This is the fixed foot of a robot arm for 165 kg payload, under its turning joint. Datum: turning axis, top of the floor plate; x points to the connector panel.
- Floor plate: M20 screws at (±225, ±262), (±275, ±215); 12 mm pins at (-305, 178), (305, -178).
- Reducer: output face at z 200, Ø310 centring, eighteen M16 screws from below on Ø270. Its case turns with the arm: Ø380 above z 208, Ø444 above z 229. Its grease room, Ø246, is open toward this part and drains through it.
- Cable pipe, Ø96, pressed in on the axis; a 1.2 m cable loop lies below. The loop's clamp stands at z 28, on two M8 screws from below at (305, -43) and (305, -73).
- Connector panel 290 x 190 at x 430, centred at z 110.
- Stop dog, 58 wide, on a 25 mm shoulder screw with M20 thread: radius 262, 140° from x, z 85. It leans 31° either way; an overrun presses its rest with up to 380 kN (estimate). The turning lug that throws it over sweeps radius 252 to 310 above z 220.
- Four M20 lifting eyes, for the whole robot: about 1.2 t with its gripper.
- 20 kN m tipping, 7.8 kN m twisting. 3,000 a year.

The blow on the dog's rest decides the material: grey iron would crack, ductile iron dents. The cable loop needs a hollow body that is open below, so I sand cast a bell over one core, with walls of about 14 mm, and run it into a box for the connector panel.

The bell's ceiling is machined to 35 mm between the reducer's face and the screw heads, and the pipe is pressed into it. The top rim ends at z 227, 2 mm under the turning flange.

For the dog I cast a block 200 mm wide with a V cut into it, whose flanks are the two rests. Behind the pivot the wall grows to 52 mm: a reamed socket 25 mm deep keeps the shear off the thread, which lies behind it. In an overrun the socket and screw can't hold the dog alone. The lug pushes 140 mm up the dog and the rest ends 56 mm up, so 380 x (1 - 56/140) = about 230 kN comes back on the screw. At 22 mm from the socket that is some 3300 MPa in its shoulder, and a 12.9 screw yields at 1080. It bends about 3 mm, until the dog's heel lands on the foot of the V. After an overrun the screw must be replaced and the socket gauged before the arm runs again.

The foot stands on four corner pads with a 6 mm relief between them, so little of its underside has to be milled. The floor screws and pins all pass through these pads.

CAD program (build123d, mm):

```python
"""Base."""

import math
from collections import namedtuple
from build123d import *

X, Y, Z = Vector(1, 0, 0), Vector(0, 1, 0), Vector(0, 0, 1)
STOCK = 4  # machining stock on the castings
DRAFT = 1.5
LEAD_IN = 0.5  # chamfer on seats, spigots and shaft ends
SEAL_LEAD, SEAL_LEAD_ANGLE = 2, 20  # the cone of a bore that an O-ring or a lip seal enters
PILOT_PLAY = 0.04
SPIGOT_PLAY = 0.2  # between two castings, and in the J1 pilots, which are too large to bore
DOWEL_D, DOWEL_L = 6, 16  # one pin clocks each flange
EDGE_RUN_OUT = 0.5
PORT = 8
PORT_SEAT = 22
SEAT_STOCK = 2  # what a spot face takes off the cast skin
PITCH = {4: 0.7, 5: 0.8, 6: 1, 8: 1.25, 10: 1.5, 12: 1.75, 14: 2, 16: 2, 20: 2.5}
CLEARANCE = {4: 4.5, 5: 5.5, 6: 6.6, 8: 9, 10: 11, 12: 13.5, 16: 17.5, 20: 24}


def evenly(count, first=0.0):
    return tuple(first + 360 * k / count for k in range(count))


Reducer = namedtuple("Reducer", "name ratio kg width lip flange_d flange body_d carrier_d case_circle case_angles case_screw out_circle out_angles out_screw pocket_d sun_d bore")
J1_RV = Reducer("hollow cycloidal reducer 3100 N m, 36:1", 36, 80, 105, 8, 444, (29, 100), 380, 310, 410, tuple(a for a in evenly(24) if a != 270), 12, 270, evenly(18), 16, 246, 124, 106)  # the pinion takes the place of one screw
J1_RV_Z = 200
FOOT_L, FOOT_W, FOOT_T, FOOT_RELIEF, FOOT_PAD = 650, 610, 35, 6, 145
BASE_H, BASE_CEILING = 227, 165
BASE_BELL = [(0, 30), (303, 30), (262, 74, 120), (232, 145, 200), (223.5, 195, 100), (222, BASE_H + STOCK), (0, BASE_H + STOCK)]
BASE_ROOM = [(0, -10), (280, -10), (278, 34, 30), (249, 68, 100), (211, BASE_CEILING - STOCK, 15), (44, BASE_CEILING - STOCK), (44, J1_RV_Z + STOCK), (151, J1_RV_Z + STOCK), (152, 210), (188, 210), (189, 240), (0, 240)]
PANEL_X = 430
PANEL_Z = 110
PANEL_W = 290
PANEL_H = 190
BASE_BOLTS = [(i * x, j * y) for x, y in ((225, 262), (275, 215)) for i in (-1, 1) for j in (-1, 1)]
EYE_BOLTS = [(i * 292, j * 272) for i in (-1, 1) for j in (-1, 1)]
TOOLING_HOLES = [(i * 160, j * 284) for i in (-1, 1) for j in (-1, 1)]
FOOT_HOLES = [(i * x, j * y) for x, y in ((305, 178), (252, 288)) for i in (-1, 1) for j in (-1, 1)]
BASE_DOWEL_D = 12
BASE_BLEND, BASE_BLEND_R = [(0, 30), (116, 30), (60, 90, 150), (14, 190), (0, 190)], 205  # the bell swells toward each corner of the foot
BOX_BLEND = [(60, -150, 16), (112, -196, 30), (290, -144, 16)]  # from the bell into the connector box, right half
BASE_CLAMP_AT = Pos(305, -58, 28)
PIPE_SEAT_D = 96
DOG_AZIMUTH = 140
DOG_R = 262
DOG_Z = 85
DOG_L = 204
DOG_W = 58
DOG_SWING = 31
EAR_TOP, EAR_SPAN, HEEL_ROOM = 118, 200, 2
PIVOT_D = 25
PIVOT_THREAD = 20
PIVOT_THREAD_L = 27
PIVOT_L, PIVOT_SUNK = 45, 25  # its shoulder stands out so far, and sits so deep in a reamed socket, which keeps the shear off the thread
COVER_X = 32
COVER_Z = 592
COVER_Y = 217
COVER_SLANT = 7
CLAMP_HOLES = 30


def facing(point, way, across=None):
    """The place at a point whose z runs along way."""
    way = Vector(way).normalized()
    across = across or (Y if abs(way.X) > 0.01 and abs(way.Y) < 0.01 else Z if abs(way.X) > 0.01 else X)
    return Plane(origin=point, x_dir=across, z_dir=way).location


def point(place, *xyz):
    return (place * Pos(*xyz)).position


def way_of(place, way=Z):
    return point(place, way) - place.position


def polar(radius, angle):
    return radius * math.cos(math.radians(angle)), radius * math.sin(math.radians(angle))


def circle_of(place, diameter, angles, z=0):
    return [point(place, *polar(diameter / 2, a), z) for a in angles]


def grid_of(place, width, height, z=0):
    return [point(place, i * width / 2, j * height / 2, z) for i in (-1, 1) for j in (-1, 1)]


def oblong(u0, u1, v0, v1, radius=0):
    (u0, u1), (v0, v1) = sorted((u0, u1)), sorted((v0, v1))
    return [(u0, v0, radius), (u1, v0, radius), (u1, v1, radius), (u0, v1, radius)]


def centred(width, height, radius=0, u=0, v=0):
    return oblong(u - width / 2, u + width / 2, v - height / 2, v + height / 2, radius)


def outline(corners):
    """A closed sketch through (u, v) or (u, v, corner radius)."""
    with BuildSketch() as sketch:
        Polygon(*[c[:2] for c in corners], align=None)
        for u, v, *radius in corners:
            if any(radius):
                fillet(sketch.vertices().sort_by_distance((u, v, 0))[0], radius[0])
    return sketch.sketch


def turned(profile, way=Z, through=(0, 0, 0)):
    """A profile of (radius, height) revolved about an axis."""
    with BuildPart() as body:
        revolve(Plane.XZ * outline(profile), Axis.Z)
    return facing(through, way) * body.part


def sleeve(bore, outside, z0, z1, way=Z, through=(0, 0, 0)):
    return turned(oblong(bore / 2, outside / 2, z0, z1), way, through)


def block(corners, axis, start, end, draft=0, edge=0):
    """An outline in (y, z), (x, z) or (x, y), drawn along that axis from start to end, with draft and a rounded far edge."""
    plane, sense = {"x": (Plane.YZ, 1), "y": (Plane.XZ, -1), "z": (Plane.XY, 1)}[axis]
    way = plane.z_dir * sense * math.copysign(1, end - start)
    face = (plane.offset(sense * start) * outline(corners)).face()
    with BuildPart() as body:
        extrude(face if face.normal_at().dot(way) > 0 else -face, abs(end - start), taper=draft)
        if edge:
            fillet(body.faces().sort_by(Axis((0, 0, 0), way))[-1].edges(), edge)
    return body.part


Cut = namedtuple("Cut", "kind name way spots d depth inner sealed", defaults=(0, False))


def lead_in(sealed):
    """The width and the length of a bore's chamfer."""
    return (SEAL_LEAD * math.tan(math.radians(SEAL_LEAD_ANGLE)), SEAL_LEAD) if sealed else (LEAD_IN, LEAD_IN)


def faced(name, way, spots, d, inner=0, high=STOCK + 1):
    return Cut("face", name, way, spots, d, high, inner)


def drilled(name, way, spots, screw, depth):
    return Cut("drill", name, way, spots, CLEARANCE[screw], depth)


def tapped(name, way, spots, screw, depth):
    return Cut("tap", name, way, spots, screw, depth)


def reamed(name, way, *spots):
    return Cut("ream", name, Vector(way), spots, DOWEL_D, DOWEL_L / 2 + 2)


def rim_of(cut, away):
    """The outline of a broken edge, moved so far off the metal."""
    with BuildSketch() as rim:
        add(outline(cut.d)) if isinstance(cut.d, list) else Circle(cut.d / 2)
        offset(amount=-away if cut.inner else away, kind=Kind.INTERSECTION)
    return rim.face()


def drill_point(d):
    return d / 2 / math.tan(math.radians(59))


def edge_room(cut):
    high = cut.depth + EDGE_RUN_OUT
    rim = rim_of(cut, -cut.depth if cut.inner else EDGE_RUN_OUT)
    rim = rim if rim.normal_at().Z > 0 else -rim
    with BuildPart() as room:
        if cut.inner:
            extrude(-rim, high, taper=45)
        else:
            extrude(Pos(0, 0, -high) * rim, high)
            extrude(Pos(0, 0, -high) * rim, high, taper=45, mode=Mode.SUBTRACT)
    return room.part


def cutter(cut):
    """The room that one spot of a feature takes."""
    if cut.kind == "pad":
        return block(centred(*cut.d, 10), "z", 0, cut.depth)
    if cut.kind == "edge":
        return edge_room(cut)
    r, h = cut.d / 2, cut.depth
    if cut.kind == "flank":  # an upright face that looks toward -y, cut by the mill's side
        return block(oblong(-r, r, -STOCK, 0), "z", 0, h)
    if cut.kind == "face":
        return sleeve(0, cut.d, 0, h)
    if cut.kind in ("spigot", "ring", "back"):
        return sleeve(cut.inner, cut.d, 0, h)
    if cut.kind == "bore":
        wide, long = lead_in(cut.sealed)
        return turned([(0, -h), (r, -h), (r, -long), (r + wide, 0), (0, 0)])
    if cut.kind == "tap":
        core, deep = cut.d - PITCH[cut.d], h + 2 * PITCH[cut.d]
        return turned([(0, -deep - drill_point(core)), (core / 2, -deep), (core / 2, -h), (r, -h), (r, 1), (0, 1)])
    return turned([(0, -h - drill_point(cut.d)), (r, -h), (r, 1), (0, 1)])


def machine(cuts):
    """Takes the features from the part that is being built."""
    for last in (False, True):
        rooms = [facing(spot, cut.way) * room for cut in cuts if (cut.kind in ("drill", "tap", "edge")) == last for room in [cutter(cut)] for spot in cut.spots]
        if rooms:
            add(rooms, mode=Mode.SUBTRACT)


def pilot_bore(d):
    return d + (SPIGOT_PLAY - PILOT_PLAY) * (d > 300)


def carrier_seat(joint, rv, place, cored, rim, grip):
    """Pilot recess and screw holes for a reducer's output."""
    way, z = way_of(place), rv.lip - 2
    return [faced(f"{joint} carrier rim", way, [point(place, 0, 0, z)], rim, cored),
            Cut("bore", f"{joint} carrier pilot", way, [point(place, 0, 0, z)], pilot_bore(rv.carrier_d), z, cored),
            drilled(f"{joint} carrier screws", way, circle_of(place, rv.out_circle, rv.out_angles), rv.out_screw, grip + STOCK + 1)]


def dowel_place(rv, part):
    """Between the last screw and the first of a reducer's case or carrier; z points into the reducer, and x away from its axis."""
    circle, angles, z, way = (rv.case_circle, rv.case_angles, rv.flange[1], -Z) if part == "case" else (rv.out_circle, rv.out_angles, 0, Z)
    outward = Vector(polar(circle / 2, (angles[0] + angles[-1]) / 2 + 180))
    return facing(outward + Z * z, way, outward)


def dowel_hole(rv, part, place):
    at = place * dowel_place(rv, part)
    return reamed(f"{part} dowel", way_of(at), at.position)


J1_RV_AT = Pos(0, 0, J1_RV_Z)
PANEL_AT = facing((PANEL_X, 0, PANEL_Z), X)
COVER_AT = Pos(COVER_X, COVER_Y, COVER_Z) * Rot(0, COVER_SLANT, 0) * facing((0, 0, 0), Y, -X)
ARM_CLIP_AT = COVER_AT * Pos(-33, 0, -105)
EARTH_AT = {"base": facing((90, 0, BASE_CEILING), -Z, Y), "arm": ARM_CLIP_AT * Pos(3, -28, -2) * Rot(0, 0, -90)}  # on bare, machined faces
DOG_AT = Rot(0, 0, DOG_AZIMUTH) * Pos(DOG_R, 0, DOG_Z) * Rot(0, -DRAFT, 0) * facing((0, 0, 0), X, Z)  # on the base's drafted wall; x is up
PANEL_SCREWS = [(i * (PANEL_W / 2 - 10), v) for i in (-1, 1) for v in (-75, 0, 75)]
BASE_PLUG = Vector(0, -244, 160)
DRAIN_MOUTH, DRAIN_KNEE = Vector(0, -116, J1_RV_Z - 8), BASE_PLUG + Vector(1, 68, 0)
DRAIN_WAY, SUMP_D = (DRAIN_MOUTH - DRAIN_KNEE).normalized(), 20  # the drain starts in a cast sump, whose floor is square to it
BASE_CLAMP_SCREWS = circle_of(BASE_CLAMP_AT, CLAMP_HOLES, (90, 270), -20)
BASE_JIG = [Cut("drill", "tooling holes", Z, [(*p, FOOT_T + 2) for p in TOOLING_HOLES], 8, 36),
            tapped("panel screws", X, [point(PANEL_AT, *p, 0) for p in PANEL_SCREWS], 6, 14),
            drilled("clamp screws", -Z, [p - Z * 2 for p in BASE_CLAMP_SCREWS], 8, 24),
            Cut("ream", "pivot socket", way_of(DOG_AT), [DOG_AT.position], PIVOT_D, PIVOT_SUNK),
            tapped("stop dog pivot", way_of(DOG_AT), [point(DOG_AT, 0, 0, -PIVOT_SUNK)], PIVOT_THREAD, 34)]
BASE_DRAIN = [Cut("drill", "drain from the reducer", DRAIN_WAY, [DRAIN_MOUTH], 8, 68), tapped("drain port", -Y, [BASE_PLUG], PORT, 18), Cut("drill", "drain", -Y, [BASE_PLUG], 6, 76)]
DRAIN_SEAT = Cut("flank", "drain plug seat", Z, [BASE_PLUG - Z * PORT_SEAT / 2], 44, 38)
BASE_PINS = [dowel_hole(J1_RV, "carrier", J1_RV_AT), reamed("J1 mastering hole", Y, (0, 223, 214)), Cut("ream", "foot dowels", Z, [(*p, FOOT_T + 2) for p in FOOT_HOLES], BASE_DOWEL_D, FOOT_T + 4)]
BASE_CUTS = [Cut("pad", "foot pads", -Z, grid_of(Location(), FOOT_L - FOOT_PAD, FOOT_W - FOOT_PAD), (FOOT_PAD + 10, FOOT_PAD + 10), STOCK + 1),
             faced("ceiling", -Z, [(0, 0, BASE_CEILING)], 304, 80),
             tapped("earth screw", -Z, [EARTH_AT["base"].position], 6, 12),
             faced("clamp screw seats", -Z, BASE_CLAMP_SCREWS, 18, high=3),
             faced("top rim", Z, [(0, 0, BASE_H)], 452, 370),
             faced("room for the case", Z, [(0, 0, J1_RV_Z + 6)], J1_RV.body_d + 6, 360, 22),
             *carrier_seat("J1", J1_RV, J1_RV_AT, 80, J1_RV.body_d - 10, J1_RV_Z - BASE_CEILING),
             Cut("bore", "pipe seat", Z, [(0, 0, J1_RV_Z)], PIPE_SEAT_D, 40, 86),
             DRAIN_SEAT,
             faced("bolt seats", Z, [(*p, FOOT_T) for p in BASE_BOLTS + EYE_BOLTS], 42, high=3),
             drilled("anchor holes", Z, [(*p, FOOT_T) for p in BASE_BOLTS], 20, 40),
             tapped("lifting eyes", Z, [(*p, FOOT_T) for p in EYE_BOLTS], 20, 41)]


def dog_notch():
    """The V that the stop dog swings in; its foot backs the dog's heel."""
    half = [(-DOG_W / 2 - 2 * HEEL_ROOM, DOG_W / 2 + HEEL_ROOM / 2), *(tuple(point(Rot(0, 0, DOG_SWING), along, DOG_W / 2))[:2] for along in (12, DOG_L))]
    return half + [(u, -v) for u, v in half[::-1]]


def base_skin():
    with BuildPart() as base:
        add(block(centred(FOOT_L, FOOT_W, 30), "z", FOOT_RELIEF, FOOT_T + 2, DRAFT, 4))
        for pad in grid_of(Location(), FOOT_L - FOOT_PAD - 2, FOOT_W - FOOT_PAD - 2):
            add(block(centred(FOOT_PAD, FOOT_PAD, 29, pad.X, pad.Y), "z", FOOT_RELIEF, -STOCK, DRAFT))
        add(turned(BASE_BELL))
        for corner in circle_of(Location(), 2 * BASE_BLEND_R, evenly(4, 45)):
            add(turned(BASE_BLEND, Z, corner))
        add(Rot(0, 0, DOG_AZIMUTH) * block(oblong(190, DOG_R + PIVOT_L, -EAR_SPAN / 2, EAR_SPAN / 2, 20), "z", 30, EAR_TOP, DRAFT, 4))  # the stop dog's ears
        add(DOG_AT * block(dog_notch(), "z", 0, 80), mode=Mode.SUBTRACT)
        add(block(oblong(120, PANEL_X + 20, -152, 152, 10), "z", FOOT_RELIEF, 214, DRAFT, 8))  # connector box
        add(block(BOX_BLEND + [(x, -y, r) for x, y, r in BOX_BLEND[::-1]], "z", 30, 212, DRAFT, 8))
        add(block(oblong(-22, 22, BASE_PLUG.Y - SEAT_STOCK - 3, -190, 8), "z", 60, 200, DRAFT) & block([(-21, 60), (21, 60), (18, 186, 17), (-18, 186, 17)], "y", -260, -180))  # boss of the drain port
        add(block(oblong(4 - FOOT_L / 2, -240, -80, 80, 12), "z", 30, FOOT_T + 11, DRAFT, 3))  # pad on the foot's front edge
    return base.part


def base_room():
    with BuildPart() as room:
        add([turned(BASE_ROOM), turned([(0, 0), (SUMP_D / 2, 0, 3), (SUMP_D / 2, 2 * SUMP_D), (0, 2 * SUMP_D)], DRAIN_WAY, DRAIN_MOUTH)])
        add(block(centred(PANEL_W - 44, PANEL_H - 26, 20, 0, PANEL_Z), "x", 232, PANEL_X + 1))  # cable tunnel
        add(block(oblong(-118, 118, 32, 156, 20), "x", 150, 240))
        add(block(oblong(-170, 170, -10, 230), "x", PANEL_X, PANEL_X + 30))
        add(block(oblong(-12, 12, -226, -157, 6), "z", 148, BASE_CEILING), mode=Mode.SUBTRACT)  # rib round the drain
        add(Rot(0, 0, DOG_AZIMUTH) * block(oblong(DOG_R - PIVOT_SUNK - PIVOT_THREAD_L, DOG_R + 30, -55, 55, 10), "z", 30, BASE_CEILING), mode=Mode.SUBTRACT)  # pad behind the stop dog
    return room.part


with BuildPart() as base:
    add(base_skin())
    add(base_room(), mode=Mode.SUBTRACT)
    machine(BASE_JIG + BASE_CUTS + BASE_DRAIN + BASE_PINS)

result = base.part
```
